- Design the feathered antenna of a giant moth that stands in a park. From the path it must read as a feather, from either face.
- It sits on a stainless rod, 8 mm thick, bent in one plane. Datum: the rod's axis where it leaves the frame.
- The rod runs straight to 45 mm, turns down to 24 mm below the axis at 112 mm, then rises to its end at 380 mm along and 94 mm up. The two bends are given by their corners; the axis rounds them at radii of 30 and 40 mm.
- The rod starts 3 mm from the datum. A socket holds it up to 26 mm from the datum, and it must stay bare there.
- Wind: about 25 N, spread over it, in a 25 m/s gust.
- Sun, rain, -20 to +40 °C.
- 40 a year. One shape has to serve both sides of the head, turned as needed.

Soft foam moulded round the rod gives a light feather with no joint to work loose, and elastic paint seals it.

The leaf starts 30 mm from the datum, clear of the socket, and ends at 490 mm. It follows the rod's curve, so the steel stays near the middle. Its section is a lens, up to 27 mm thick. At the rod's end it is still about 22 mm, which leaves some 7 mm of foam over the steel. Beyond that the last 110 mm thin out to 5 mm and are foam alone, so the tip gives when it is knocked.

The feather comes from two simple cuts. Each edge has 19 notches, 6 mm deep, that run straight through the thickness. Six veins a side on each face, 2 mm deep, sweep from the midrib toward the tip. Everything opens toward one face or the other, so a two-part mould releases it. With both faces worked, the same moulding suits either side.

The model, in build123d:

```python
"""Antenna."""

import math
from functools import cache
from build123d import *
from build123d.topology import SkipClean

LIMB_ROD_D = 8
ANTENNA = [(30, -11, 11, 22), (60, -20, 8, 24), (95, -45, 1, 25), (125, -56, 14, 26), (165, -58, 68, 27), (215, -48, 108, 27), (290, -19, 130, 26), (355, 20, 143, 24), (420, 81, 154, 19), (465, 132, 161, 11), (490, 159, 165, 5)]  # along, edges, thickness
ANTENNA_ROD = [(3, 0, 0), (45, 0, 30), (112, -24, 40), (380, 94, 0)]
TEETH, TEETH_SPAN, TOOTH_W, TOOTH_DEPTH = 19, (135, 462), 20, 6
VEIN_ROOTS, VEIN_SWEEP, VEIN_R, VEIN_DEPTH = (160, 200, 240, 280, 320, 360), 70, 5, 2


def sin(degrees):
    return math.sin(math.radians(degrees))


def cos(degrees):
    return math.cos(math.radians(degrees))


def fade(t):
    t = min(max(t, 0), 1)
    return t * t * (3 - 2 * t)


def steps(start, end, count):
    return [start + (end - start) * k / count for k in range(count + 1)]


def between(rows, x):
    """The row at x, on curves that pass through the given rows and never overshoot them."""
    rows = sorted(rows)
    x = min(max(x, rows[0][0]), rows[-1][0])
    k = max(i for i in range(len(rows) - 1) if rows[i][0] <= x)
    rate = lambda i, c: (rows[i + 1][c] - rows[i][c]) / (rows[i + 1][0] - rows[i][0])

    def slope(i, c):
        p, q = rate(max(i - 1, 0), c), rate(min(i, len(rows) - 2), c)
        return 2 * p * q / (p + q) if p * q > 0 else 0

    h = rows[k + 1][0] - rows[k][0]
    t = (x - rows[k][0]) / h
    return [rows[k][c] + fade(t) * (rows[k + 1][c] - rows[k][c]) + h * t * (1 - t) * ((1 - t) * slope(k, c) - t * slope(k + 1, c)) for c in range(1, len(rows[0]))]


def sculpted(rings):
    """A smooth solid through closed rings of points."""
    return Solid.make_loft([Wire([Edge.make_spline(ring, periodic=True, parameters=list(range(len(ring) + 1)))]) for ring in rings])


def bent(corners):
    """The straights and arcs of a rod through corners (x, y, bend radius): (start, end) or (start, middle, end)."""
    points, runs = [Vector(x, y) for x, y, _ in corners], []
    here = points[0]
    for a, b, c, (_, _, r) in zip(points, points[1:], points[2:], corners[1:]):
        u, v = (b - a).normalized(), (c - b).normalized()
        half = u.get_angle(v) / 2
        reach = r * sin(half) / cos(half)
        runs += [(here, b - u * reach), (b - u * reach, b + (v - u).normalized() * (r / cos(half) - r), b + v * reach)]
        here = b + v * reach
    return runs + [(here, points[-1])]


def course(corners):
    return Wire([Edge.make_line(*run) if len(run) == 2 else Edge.make_three_point_arc(*run) for run in bent(corners)])


def bent_rod(corners, d):
    path = course(corners)
    with BuildPart() as rod:
        with BuildSketch(Plane(path @ 0, z_dir=path % 0)):
            Circle(d / 2)
        sweep(path=path)
    return rod.part


def gouge(points, r):
    """What a round gouge takes along the arc through three points."""
    path = Edge.make_three_point_arc(*points)
    return Solid.sweep(Face(Wire.make_circle(r, Plane(path @ 0, z_dir=path % 0))), path)


def on_antenna(along, bearing, out=0):
    """A point on the antenna's lens-shaped section: its edges lie at 0 and 180, its midrib at 90."""
    low, high, thick = between(ANTENNA, along)
    rise = thick / 2 * sin(bearing) * (1 - 0.3 * cos(bearing) ** 2 * fade((along - 70) / 70))
    return Vector(along, (low + high) / 2 + (high - low) / 2 * cos(bearing), rise + math.copysign(out, rise))


@cache
def antenna_body():
    """A feather: veins sweep from its midrib toward the tip, and both edges are toothed."""
    leaf = sculpted([[on_antenna(along, b) for b in steps(90, 450, 12)[:-1]] for along in steps(ANTENNA[0][0], ANTENNA[-1][0], 23)])
    cuts = []
    for edge, inward in ((0, -1), (180, 1)):
        line = Edge.make_spline([on_antenna(along, edge) for along in steps(*TEETH_SPAN, 12)])
        for t in steps(0, 1, TEETH - 1):
            notch = Plane(line @ t, x_dir=line % t, z_dir=(0, 0, 1))
            corners = [(x, inward * y, -20) for x, y in ((-TOOTH_W / 4, TOOTH_DEPTH), (-TOOTH_W / 2, -TOOTH_DEPTH), (TOOTH_W, -TOOTH_DEPTH))]
            cuts.append(Solid.extrude(Face(Wire.make_polygon([notch.from_local_coords(c) for c in corners])), (0, 0, 40)))
        for along in VEIN_ROOTS:
            for face in (1, -1):
                ends = [on_antenna(along + VEIN_SWEEP * t, face * (90 + inward * (4 + 52 * t)), out) for t, out in ((0, VEIN_R + 1), (0.5, VEIN_R - VEIN_DEPTH), (1, VEIN_R + 1))]
                cuts.append(gouge(ends, VEIN_R))
    with SkipClean():
        return leaf.cut(*cuts)


def make_antenna_rod():
    return bent_rod(ANTENNA_ROD, LIMB_ROD_D)


body, rod = antenna_body(), make_antenna_rod()
with BuildPart() as antenna:
    add(body)
    add(rod, mode=Mode.SUBTRACT)

result = antenna.part
```
